- Closes the top of a sheet-metal guard hood behind a machine; a second one closes the bottom, so 300 a year.
- The hood is 940 wide and 310 deep, of 1.2 mm steel, open above. Its two rear corners are bent to 2.4 mm outside radius. The lid is welded to its upper edge.
- Datum: that upper edge, and the machine's flat rear wall at y = 0, against which the hood stands.
- The wall has two 9 mm holes for M8 bolts at x ±325, 15 below the datum. They must hold the lid to the wall.
- An opening in the wall begins 37 below the datum, and a moving arm passes through it.
- People lean over the hood and touch its outline.

The hood's long free edge needs a tie to the wall in the middle, and the lid can give it. I fold a lip down at the wall, 30 mm high outside, with two 9 mm holes for the bolts. It ends about 8 mm above the opening, clear of the arm. It is 934 mm long, so it slips between the hood's side walls with just under 2 mm at each end.

The rest is a flat sheet, 940 mm wide, that lies on the hood's edge and is welded round it. Its rear corners have the hood's own 2.4 mm radius, so the ground seam runs round without a step.

I use the hood's material, 1.2 mm DC01, laser cut with a single bend. Same steel and thickness make an easy seam. The three outer edges are ground to a 0.3 mm break on the outside face. The part is symmetrical, so turned over it also fits the bottom.

The model, in build123d:

```python
"""Hood lid."""

from functools import cache
from build123d import *

SIDES = (-1, 1)
BACK = (0, 1, 0)
FRONT = (0, -1, 0)
DOWN = (0, 0, -1)
CLEAR = {3: 3.4, 4: 4.5, 5: 5.5, 6: 6.6, 8: 9, 10: 11}
THIN = 1.2
SHEET = 1.5
BEND = 2 * SHEET
EDGE_BREAK = 0.3  # ground on the three outer edges, which a hand meets
HOOD_W = 940
HOOD_D = 310
HOOD_LIP = 30
HOOD_BOLT_X = 325


def both(size, at=0):
    return at - size / 2, at + size / 2


def mean(pair):
    return sum(pair) / 2


def span(pair):
    return pair[1] - pair[0]


def facing(point, way):
    return Plane(origin=point, z_dir=way).location


def boss(points, way, d, length, mode=Mode.ADD):
    with Locations(*[facing(p, way) for p in points]):
        Cylinder(d / 2, length, align=(Align.CENTER, Align.CENTER, Align.MIN), mode=mode)


def drill(points, way, d, depth):
    boss(points, way, d, depth, Mode.SUBTRACT)


def blank(a, b, r=0):
    """A rectangle between limits, in the sketch that is open."""
    with Locations((mean(a), mean(b))):
        RectangleRounded(span(a), span(b), r) if r else Rectangle(span(a), span(b))


def flange(start, end, out, toward, length, t=SHEET):
    """A square bend and its leg. start to end is the outer corner line; the sheet runs up to it along out, and the leg, length long outside, points toward."""
    plane = Plane(origin=start, x_dir=out, z_dir=Vector(out).cross(Vector(toward)))
    with BuildSketch(plane) as section:
        with Locations((-2 * t, 2 * t)):
            Circle(2 * t)
            Circle(t, mode=Mode.SUBTRACT)
            Rectangle(2 * t, 2 * t, align=(Align.MIN, Align.MAX), mode=Mode.INTERSECT)
        blank((-t, 0), (2 * t, length))
    along = Vector(end) - Vector(start)
    extrude(section.sketch, amount=along.length, dir=along.normalized())


@cache
def make_hood_lid(ground=True):
    """The upper one; the lower one is the same, upside down. The three edges that stand out are broken."""
    bend = 2 * THIN
    half = HOOD_W / 2 - BEND
    with BuildPart() as lid:
        with BuildSketch():
            blank(both(HOOD_W), (bend, HOOD_D), bend)
            blank(both(HOOD_W), (bend, HOOD_D / 2))
        extrude(amount=THIN)
        if ground:
            chamfer(lid.edges().group_by(Axis.Z)[-1].filter_by(lambda edge: edge.center().Y > HOOD_D / 4), EDGE_BREAK)
        flange((-half, 0, THIN), (half, 0, THIN), FRONT, DOWN, HOOD_LIP, THIN)
        drill([(s * HOOD_BOLT_X, 0, -HOOD_LIP / 2) for s in SIDES], BACK, CLEAR[8], THIN)
    return lid.part


result = make_hood_lid()
```
